We need 600,000 tyres a year for a six-wheeled toy truck, used on hard indoor floors. The axle is 22 mm above the floor.

The rim, measured outward from the wheel's inner plane:
- barrel from 0.4 to 14.2 mm, 27.5 mm across near the inner end and 28.0 mm at the flange
- flange from 14.2 to 15.4 mm, 30 mm across
- five keys behind the flange, 1.6 mm wide and 1.8 mm long, reaching a radius of 14.7 mm

The rim's face must stay visible. A driven wheel carries about 3 N and passes on up to 0.057 N m. The tyre must go on by hand without glue, must not creep round, and should look like a truck's.

Grip and a fit without glue both call for something elastic. TPE is injection moulded like the other plastics and needs no curing. The bore is about 0.6 mm smaller than the barrel, a stretch of 2%, and five notches take the rim's keys, so 0.057 N m cannot turn it. A recess 30.2 mm across lets the flange in.

A solid ring would be heavy and slow to cool. Instead the section is open toward the truck: a band of about 1.3 mm on the barrel and a tread of about 1.5 mm, joined by a web at the outer face. The tread is 44 mm across at its crown, where the mould parts and where the gate lies. Thirty notches in each shoulder, 0.8 mm wide and about 0.3 mm deep, and two shallow rings give the truck pattern.

The part in build123d (millimetres):

```python
"""Tyre."""

import math
from build123d import *

DRAFT = 1.0
WHEEL_W = 16.0
TYRE_R, RIM_R, BARREL_R, TYRE_KEYS = 22.0, 15.0, 14.0, 5
TREAD_BLOCKS = 30


def spot(axis, u, v, w):
    """The point (u, v) of a sketch that lies across the axis at w."""
    return Vector({"x": (w, u, v), "y": (u, w, v), "z": (u, v, w)}[axis])


def rect(u0, u1, v0, v1, r=0):
    return [(u0, v0, r), (u1, v0, r), (u1, v1, r), (u0, v1, r)]


def outline(axis, corners, w, inset=0, least=0.5):
    """A closed sketch through corners (u, v) or (u, v, radius), moved in by inset."""
    points = [Vector(c[0], c[1]) for c in corners]
    turn = math.copysign(1, sum(a.cross(b).Z for a, b in zip(points, points[1:] + points[:1])))
    arcs = []
    for k, corner in enumerate(corners):
        a, b = (points[k] - points[k - 1]).normalized(), (points[(k + 1) % len(points)] - points[k]).normalized()
        bend = math.atan2(a.cross(b).Z, a.dot(b))
        tip = points[k] + Vector(-a.Y - b.Y, a.X + b.X) * (turn * inset / (1 + a.dot(b)))
        r = max(corner[2] - inset * math.copysign(1, bend * turn), least) if corner[2:] and corner[2] else 0
        reach = r * math.tan(abs(bend) / 2)
        middle = tip + (b - a).normalized() * (r / math.cos(bend / 2) - r) if r else tip
        arcs.append([spot(axis, p.X, p.Y, w) for p in (tip - a * reach, middle, tip + b * reach)])
    edges = []
    for arc, following in zip(arcs, arcs[1:] + arcs[:1]):
        if arc[0] != arc[2]:
            edges.append(Edge.make_three_point_arc(*arc))
        if arc[2] != following[0]:
            edges.append(Edge.make_line(arc[2], following[0]))
    return Wire(edges)


def prism(axis, corners, a, b, draft=DRAFT, inset=0, edge=0):
    """The sketch extruded from a, where it has its size, to b, narrowing by the draft; edge rounds the rim at b."""
    way = spot(axis, 0, 0, b - a).normalized()
    solid = Solid.extrude(Face(outline(axis, corners, a, inset, 0.3 + abs(b - a) * math.tan(math.radians(draft)))), way * abs(b - a))
    if draft:
        sides = [f for f in solid.faces() if abs(f.normal_at().dot(way)) < 0.5]
        solid = solid.draft(sides, Plane(spot(axis, 0, 0, a), z_dir=way), draft)
    if edge:
        solid = solid.fillet(edge, solid.faces().sort_by(Axis((0, 0, 0), way))[-1].edges())
    return solid


def cut(*solids):
    add(list(solids), mode=Mode.SUBTRACT)


def tyre_key():
    return prism("z", rect(BARREL_R - 0.8, RIM_R - 0.3, -0.8, 0.8), WHEEL_W - 1.8, WHEEL_W - 3.6, 3)


w, r = WHEEL_W, TYRE_R
bore = BARREL_R - 0.3  # stretched over the rim's barrel
ring = lambda z: [(r - 0.05, z - 0.5), (r - 0.3, z), (r - 0.05, z + 0.5)]
with BuildPart() as tyre:
    with BuildSketch(Plane.XZ):
        add(Face(outline("z", [
            (bore - 0.24, 0.4), (bore + 1, 0.4), (bore + 1.3, w - 2.8), (r - 1.7, w - 2, 1.2), (r - 1.5, 0.3), (r - 0.25, 0.3, 1.2),
            *ring(w / 2 - 2.4), (r, w / 2 - 1), (r, w / 2 + 1), *ring(w / 2 + 2.4), (r - 0.25, w - 0.3, 2.4), (r - 3, w - 0.15), (r - 3.3, w - 0.45), (r - 3.6, w - 0.1), (RIM_R + 1.8, w, 3),
            (RIM_R + 0.1, w - 0.6), (RIM_R + 0.1, w - 1.8), (bore, w - 1.8)], 0)))
    revolve(axis=Axis.Z)
    with PolarLocations(0, TREAD_BLOCKS):
        cut(*[prism("z", rect(r - 0.5, r + 1, -0.4, 0.4), a, b) for a, b in ((0, 4.5), (w, w - 4.5))])
    with PolarLocations(0, TYRE_KEYS):
        cut(tyre_key())

result = tyre.part
```
